Please design a scale for the front of a wire-cutting machine's desk, where the operator lays a trial piece to check its length.

It must read 400 mm in millimetres, and the same length in eighths of an inch for export customers. It lies on flat, painted sheet steel that slopes at 19°. From the desk's front edge, the free strip runs 27 mm up the slope to the control panel's opening. The desk is 468 wide with front corners of 20 mm radius. Nothing may reach through the sheet, as there is wiring behind it.

Wire ends and hands rub over the scale every day, so its marks must last. There is no other load. 400 a year.

Printed marks would wear under wire ends, so these are engraved. I choose 5052 aluminium, 0.5 mm thick: the laser engraves and cuts it in one set-up, and clear anodising protects the surface. It is glued down, so the desk needs no holes.

The strip is 402 × 14 mm, which leaves 1 mm beyond the first and last millimetre marks and fits the free strip with room to spare. Millimetres run along the front edge and eighths of an inch along the back.

Marks are 0.2 mm wide and 0.3 mm deep, which leaves 0.2 mm of metal under them. Three lengths make them quick to count: 5.5 mm for each centimetre or inch, 4 mm for the halves and 2.5 mm for the rest. The longest marks of the two scales still end 2 mm apart.

With marks alone, the operator must count 25 centimetre marks to check a 250 mm piece, and a miscount passes a wrong length. So figures 2.5 mm high are engraved just left of the longest marks, 1 to 40 for the centimetres and 1 to 15 for the inches. They fit in the 3 mm between the ends of the shortest and the longest marks, so the strip keeps its size. Their strokes are as wide and as deep as the marks. The 1 has a flag and a foot, so that it isn't taken for a mark.

The model, in CadQuery:

```python
"""Rule. Millimetres along the front edge, eighths of an inch along the back."""

import cadquery as cq

RULE_L = 400
RULE_END = 1
RULE_W = 14
RULE_T = 0.5
TICK_L = (2.5, 4, 5.5)
TICK_W = 0.2
TICK_DEEP = 0.3
FIGURE_W = 1.3
FIGURE_H = 2.5
FIGURE_PITCH = 1.8
FIGURE_GAP = 0.4  # to the mark on its right
STROKES = (  # middle (x, y) and length (across, up), in half figures, and the figures that have the stroke
    (0, 1, 2, 0, "02356789"),
    (0, 0, 2, 0, "2345689"),
    (0, -1, 2, 0, "01235689"),
    (-1, 0.5, 0, 1, "045689"),
    (1, 0.5, 0, 1, "0234789"),
    (-1, -0.5, 0, 1, "0268"),
    (1, -0.5, 0, 1, "03456789"),
    (0, 0, 0, 2, "1"),
    (-0.5, 1, 1, 0, "1"),
)

rule = (
    cq.Workplane("XY")
    .box(RULE_L + 2 * RULE_END, RULE_W, RULE_T, centered=(True, True, False))
    .faces(">Z")
    .workplane(origin=(0, 0, 0))
)

figures = []
for edge, pitch, whole in ((-1, 1, 10), (1, 25.4 / 8, 8)):
    for rank, length in enumerate(TICK_L):
        ticks = [
            (k * pitch - RULE_L / 2, edge * (RULE_W - RULE_END - length) / 2)
            for k in range(int(RULE_L / pitch) + 1)
            if (k % whole == 0) + (2 * k % whole == 0) == rank
        ]
        rule = rule.pushPoints(ticks).rect(TICK_W, length).cutBlind(-TICK_DEEP, clean=False)
    # midway between the ends of the shortest and the longest marks
    level = edge * (RULE_W - RULE_END - TICK_L[0] - TICK_L[-1]) / 2
    for number in range(1, int(RULE_L / pitch) // whole + 1):
        last = number * whole * pitch - RULE_L / 2 - TICK_W / 2 - FIGURE_GAP - FIGURE_W / 2
        for k, figure in enumerate(reversed(str(number))):
            figures.append((figure, last - k * FIGURE_PITCH, level))

half_w = (FIGURE_W - TICK_W) / 2
half_h = (FIGURE_H - TICK_W) / 2
for x, y, across, up, users in STROKES:
    places = [(at + x * half_w, level + y * half_h) for figure, at, level in figures if figure in users]
    rule = (
        rule.pushPoints(places)
        .rect(across * half_w + TICK_W, up * half_h + TICK_W)
        .cutBlind(-TICK_DEEP, clean=False)
    )

result = rule
```
